Each main wheel of a pool robot runs on its own short axle, carried at one end only. Take the outer face of the wheel's web as zero and measure inboard. The wheel's hub runs from 0 to 17 mm, with a bore of 6.3 mm at the web. A plastic boss on the chassis, bored 6.15 mm, runs from 17.3 to 32.2 mm, with open space behind it. A hub cap leaves 5.4 mm of height outboard of the web. The wheel turns at about 57 rpm, flooded and without lubricant. When the robot is set down full of water, 45 N acts at the middle of the tyre, 3.3 mm inboard. The water is chlorinated or salted. We use 100,000 a year.

The axle is a cantilever: 45 N acts 14 mm from the face of the boss, or 630 N mm. A 6 mm pin has a section modulus of 21 mm³, so it sees 30 MPa, a small part of what 316 stainless takes. That steel also stands up to salted water, once tumbled and passivated.

A 10 mm head, 2 mm high, keeps the wheel on. Turned from 10 mm bar, nearly two thirds of the shank's bar would become chips, so at this number I head it from 6 mm wire in one blow and roll the groove. The groove is 5 mm in diameter, starts 32.7 mm from the head and takes a standard clip behind the boss. That leaves 0.3 mm between head and web, so the wheel can't bind. A 0.5 mm chamfer on the end finds the bores.

The model, in FreeCAD:

```python
"""Axle. The head's underside lies at z = 0, 0.3 mm outboard of the web's outer face; the shank runs inboard, toward -Z."""

import FreeCAD as App
import Part
from FreeCAD import Vector

WALL = 2.5
WHEEL_X = (152.5, 177)
WELL_X = (140, 164.4)
AXLE_D = 6


def spun(profile):
    """A round solid about Z from its (radius, height) corners."""
    points = [Vector(r, 0, z) for r, z in profile]
    face = Part.Face(Part.makePolygon(points + points[:1]))
    return face.revolve(Vector(0, 0, 0), Vector(0, 0, 1), 360)


def sleeve(d, bore, z0, z1):
    """A tube from z0 up to z1."""
    outer = Part.makeCylinder(d / 2, z1 - z0, Vector(0, 0, z0))
    inner = Part.makeCylinder(bore / 2, z1 - z0, Vector(0, 0, z0))
    return outer.cut(inner)


AXLE_HEAD_X = WHEEL_X[1] - 7.2
CLIP_X = WELL_X[0] - WALL - 0.4
AXLE_L = AXLE_HEAD_X - CLIP_X + 3
AXLE_BLANK = [(0, 2), (4.6, 2), (5, 1.6), (5, 0), (AXLE_D / 2, 0), (AXLE_D / 2, 0.5 - AXLE_L), (AXLE_D / 2 - 0.5, -AXLE_L), (0, -AXLE_L)]
AXLE_GROOVE = (5, CLIP_X - AXLE_HEAD_X - 0.75, CLIP_X - AXLE_HEAD_X)  # for DIN 6799 5

result = spun(AXLE_BLANK).cut(sleeve(AXLE_D + 2, *AXLE_GROOVE))
Part.show(result)
```
